- Carries the screwed nozzle of a robot welding torch and is electrically dead. An insulating compound, moulded inside, joins it to a live insert.
- Datum: the shell's rear face; + is forward.
- Nozzle: seats at +21.5, with M18 × 1.5 female thread over 11.9 mm. A ceramic baffle inside the nozzle bears on the shell's front end at +33.5.
- Insert: 16 mm across, from +2.5 to +17.5.
- Ahead of the insert the compound's own bore narrows to 10.4 mm.
- Compound at least 1.2 mm thick everywhere; it must neither turn nor slide in the shell.
- Room: 27 mm across.
- Loads: 50 N sideways, 70 mm ahead of the nozzle's seat; 6 N m of tightening torque, applied outside.
- Nozzle at 250 °C. Quantity: 2,000 yearly.

This piece needs a clean thread, a square seat and heat resistance but no great strength, so it is turned from C360 brass.

The body is 22 mm across and 21.5 mm long. Its 19 mm bore, 19 mm deep, leaves 1.5 mm of compound round the insert and ahead of it. The nose has a 13.5 mm bore, which leaves about 1.5 mm at its front end.

A groove 0.5 mm deep and 3 mm wide stops the compound from sliding. Four milled flutes, 8 mm long, stop it from turning under the 6 N m. Both leave 1 mm of brass outside.

The nose is 12 mm long and threaded. A relief 16 mm across and 2.5 mm wide lets the nozzle reach its seat. This is the weakest section: 50 N × 70 mm on 198 mm³ gives 18 MPa, which brass carries easily.

CAD program (build123d, mm):

```python
"""Insulator shell. Z points forward, from the rear face."""

import math
from build123d import *

EDGE = 0.3
FLAT_POINT = 180
NOZZLE_THREAD = (18, 1.5)
THREAD_LEAD = 0.7  # chamfer of a male thread, in pitches
SHELL_D, SHELL_L = 22, 21.5
SHELL_BORE, SHELL_DEPTH = 19, 19
NOSE_L = 12  # half a diameter of thread is stronger than this thin nose
NOSE_END = SHELL_L + NOSE_L
NOSE_BORE, NOSE_RELIEF_D, NOSE_RELIEF_W = 13.5, 16, 2.5
ANCHOR_DEPTH, ANCHOR_W, SHELL_ANCHOR_Z = 0.5, 3, 11  # groove that locks the compound lengthwise
FLUTES, FLUTE_D, FLUTE_L = 4, 6, 8  # key the compound against turning
FLUTE_R = (SHELL_BORE - FLUTE_D) / 2 + ANCHOR_DEPTH


def point_l(d, angle):
    """Length of a drill's point."""
    return d / 2 * math.tan(math.radians(90 - angle / 2))


def turned(*corners):
    """Half section of a round body about Z, through corners (diameter, z), closed along the axis."""
    ends = [(0, z) for d, z in (corners[-1], corners[0]) if d]
    with BuildSketch(Plane.XZ) as section:
        Polygon(*[(d / 2, z) for d, z in corners], *ends, align=None)
    return section.sketch


def drilled(d, mouth, bottom, angle=FLAT_POINT):
    """Half section of a hole on Z that is d across from mouth to bottom, and ends in the drill's point."""
    return turned((d, mouth), (d, bottom), (0, bottom + math.copysign(point_l(d, angle), bottom - mouth)))


def groove(d0, d1, z, width):
    """Section of a square groove between two diameters, from z up."""
    with BuildSketch(Plane.XZ) as section:
        with Locations(((d0 + d1) / 4, z + width / 2)):
            Rectangle(abs(d1 - d0) / 2, width)
    return section.sketch


def rims(builder, *places):
    """The circular edges about Z at the places (diameter, z)."""
    return [e for e in builder.edges().filter_by(GeomType.CIRCLE)
            if any(abs(2 * e.radius - d) < 1e-3 and (e.arc_center - Vector(0, 0, z)).length < 1e-3 for d, z in places)]


def key_flutes():
    with BuildSketch() as section:
        with PolarLocations(FLUTE_R, FLUTES):
            Circle(FLUTE_D / 2)
    return section.sketch


thread_d = NOZZLE_THREAD[0]
with BuildPart() as shell:
    revolve(turned((SHELL_D, 0), (SHELL_D, SHELL_L), (thread_d, SHELL_L), (thread_d, NOSE_END)), Axis.Z)
    revolve(groove(NOSE_RELIEF_D, thread_d, SHELL_L, NOSE_RELIEF_W), Axis.Z, mode=Mode.SUBTRACT)
    revolve(drilled(NOSE_BORE, 0, NOSE_END), Axis.Z, mode=Mode.SUBTRACT)
    revolve(drilled(SHELL_BORE, 0, SHELL_DEPTH), Axis.Z, mode=Mode.SUBTRACT)
    revolve(groove(SHELL_BORE, SHELL_BORE + 2 * ANCHOR_DEPTH, SHELL_ANCHOR_Z, ANCHOR_W), Axis.Z, mode=Mode.SUBTRACT)
    chamfer(rims(shell, (thread_d, NOSE_END)), THREAD_LEAD * NOZZLE_THREAD[1])
    chamfer(rims(shell, (SHELL_D, 0), (SHELL_D, SHELL_L)), EDGE)
    extrude(key_flutes(), FLUTE_L, mode=Mode.SUBTRACT)

result = shell.part
```
